- Rear cover of a robot's lift column. It must go on and come off from behind while the rest is in place.
- Datum: the column's middle plane, the rear edge of the front cover, and the deck; y back, z up.
- It closes round an aluminium upright with sides at x ±114.5 and its back at y 40. The upright's rear corners are cut off by 16 mm.
- The front cover is 232 mm wide outside, and its sides end at y 0.
- Foot: a ring screwed to the deck, 22 mm high, 239 mm wide inside, with its rear inside at y 46.5.
- Top: a cap comes down outside the cover to z 908, 232.8 mm wide inside, with its rear inside at y 43.4.
- A plate inside ends at z 920.
- Outside, a guard plate screwed on over each side of the front cover also lies on this cover's side, back to y 24, from z 147 to 254. Shrouds that ride with the lift pass 6 mm outside the sides, back to y 33, between z 76 and 681.
- Knocks by luggage. 50 a year.

Flat faces and two long corners make this a job for bent sheet: 5052 aluminium, 1.5 mm, laser-cut and powder-coated. Two bends of 18 mm outside radius fit round the upright's cut corners.

The cover is 232 mm wide, so its sides lie flat against the upright and continue the front cover's. They reach forward to y 0.5, which leaves a joint of 0.5 mm. The back stands 1.5 mm clear of the upright.

It is 918 mm tall, from 2 mm above the deck to level with the inner plate. The ring hides the lower edge and the cap the upper one. With the cap off and the guards' screws slackened, the cover is lifted 22 mm over the ring and drawn back from under the guards.

Three M4 button screws a side go into the upright, 41, 331 and 881 mm above the deck. They hold the long edges down, and none is needed in the back.

The part in FreeCAD (millimetres):

```python
"""Column rear. The origin is on the floor under the middle of the robot's base: the brief's y 0 is y 122 here, and its z 0, the deck, is z 529."""

import FreeCAD as App
import Part
from FreeCAD import Vector

CLEARANCE = {2: 2.4, 2.5: 2.9, 3: 3.4, 4: 4.5, 5: 5.5, 6: 6.6, 8: 9}  # ISO 273, medium

SEAM_GAP = 0.5
DECK_Z = 529
COLUMN_W, COLUMN_Y, COLUMN_R, COLUMN_T, COLUMN_TOP, COLUMN_SEAM = 232, (40, 165), 18, 1.5, 1437, 122
HEAD_T = 12
REAR_SCREW_Y = 138
COVER_SCREW_Z = (570, 860, 1410)


def column_rear(inset):
    """The column behind the seam as a solid block, its sides and back moved in by inset."""
    x = COLUMN_W / 2 - inset
    y0, y1 = COLUMN_SEAM + SEAM_GAP, COLUMN_Y[1] - inset
    z0, z1 = DECK_Z + 2, COLUMN_TOP + HEAD_T
    block = Part.makeBox(2 * x, y1 - y0, z1 - z0, Vector(-x, y0, z0))
    corners = [
        e for e in block.Edges
        if abs(e.CenterOfMass.y - y1) < 1e-4 and abs(abs(e.CenterOfMass.x) - x) < 1e-4
    ]
    return block.makeFillet(COLUMN_R - inset, corners)


cover = column_rear(0).cut(column_rear(COLUMN_T))

# Each cylinder drills the left and the right wall
screws = [
    Part.makeCylinder(CLEARANCE[4] / 2, COLUMN_W + 2, Vector(-COLUMN_W / 2 - 1, REAR_SCREW_Y, z), Vector(1, 0, 0))
    for z in COVER_SCREW_Z
]
cover = cover.cut(screws)

result = cover
Part.show(result)
```
